Needed: a rigid connection that brings powder from a hose elbow to a plastic plate lying deep inside a dosing head. Distances run outwards from the plate's front face, along the port's axis.

- Plate: M5 thread with a flat floor 14.3 mm inside; a silicone sleeve 2.5 x 4 x 3.2 mm lies on the floor, to be squeezed by 0.4 mm.
- Elbow: M5 stud 4 mm long, 8 mm body, sealed by the same kind of sleeve; it must sit in front of a bar that ends at 24 mm.
- Earthing spring: presses upwards at 9 mm, 4 mm below the axis.
- Moving parts pass 8.5 mm to each side and 5.5 mm above.
- Powder runs in a 2.5 mm bore; no thread may touch it.
- Material in contact: 316 steel or inert plastic.
- 20 a year.

Bright 316 bar of 8 mm already has the diameter that the earthing spring asks for, and it clears the moving parts, so only the two ends are machined.

The body is 26 mm long, which puts the elbow 2 mm in front of the bar. The M5 end is 11.5 mm long. With the squeezed sleeve of 2.8 mm it fills the 14.3 mm hole exactly when the shoulder seats, and a relief groove behind the thread lets it seat.

The outer end has an M5 hole with a flat floor at 6.8 mm: 4 mm of stud and 2.8 mm of sleeve. At both ends the sleeves continue the bore, and powder never meets a thread.

The port is 37.5 mm long in all. Its 2.5 mm bore is drilled 19 mm from each end, and the two holes meet inside.

CAD program (OpenSCAD, mm):

```openscad
// Powder port.

$fn = 96;

PITCH = 0.8;  // M5
RELIEF = 1.3;  // width of a thread's relief groove
BREAK = 0.3;  // lead-in chamfer of turned edges

ELBOW_STUD = 4;
PORT_SEAL = [2.5, 4, 3.2];
PORT_SQUEEZE = 0.4;  // in the powder's way a sleeve of the way's bore fills each tapped hole from the stud's tip to the floor

PORT_D = 8;
PORT_L = 26;
THREAD_D = 5;
THREAD_START = -11.5;
RELIEF_D = round((THREAD_D - 1.4 * PITCH) * 10) / 10;
POWDER_BORE = PORT_SEAL[0];

eps = 0.01;

// The M5 hole for a stud of this length, down from its mouth to a flat floor.
module powder_tap(stud) {
    depth = stud + PORT_SEAL[2] - PORT_SQUEEZE - 2 * PITCH;
    drilled = depth + 2 * PITCH;
    translate([0, 0, -depth])
        cylinder(d = THREAD_D, h = depth + eps);
    translate([0, 0, -drilled])
        cylinder(d = THREAD_D - PITCH, h = drilled + eps);
}

// The turned outside, with the thread's relief groove under the shoulder.
module body() {
    rotate_extrude()
        polygon([
            [0, THREAD_START],
            [THREAD_D / 2 - BREAK, THREAD_START],
            [THREAD_D / 2, THREAD_START + BREAK],
            [THREAD_D / 2, -RELIEF],
            [RELIEF_D / 2, -RELIEF],
            [RELIEF_D / 2, 0],
            [PORT_D / 2 - BREAK, 0],
            [PORT_D / 2, BREAK],
            [PORT_D / 2, PORT_L - BREAK],
            [PORT_D / 2 - BREAK, PORT_L],
            [0, PORT_L]
        ]);
}

difference() {
    body();
    translate([0, 0, PORT_L])
        powder_tap(ELBOW_STUD);
    translate([0, 0, THREAD_START - eps])
        cylinder(d = POWDER_BORE, h = PORT_L - THREAD_START + 2 * eps);
}
```
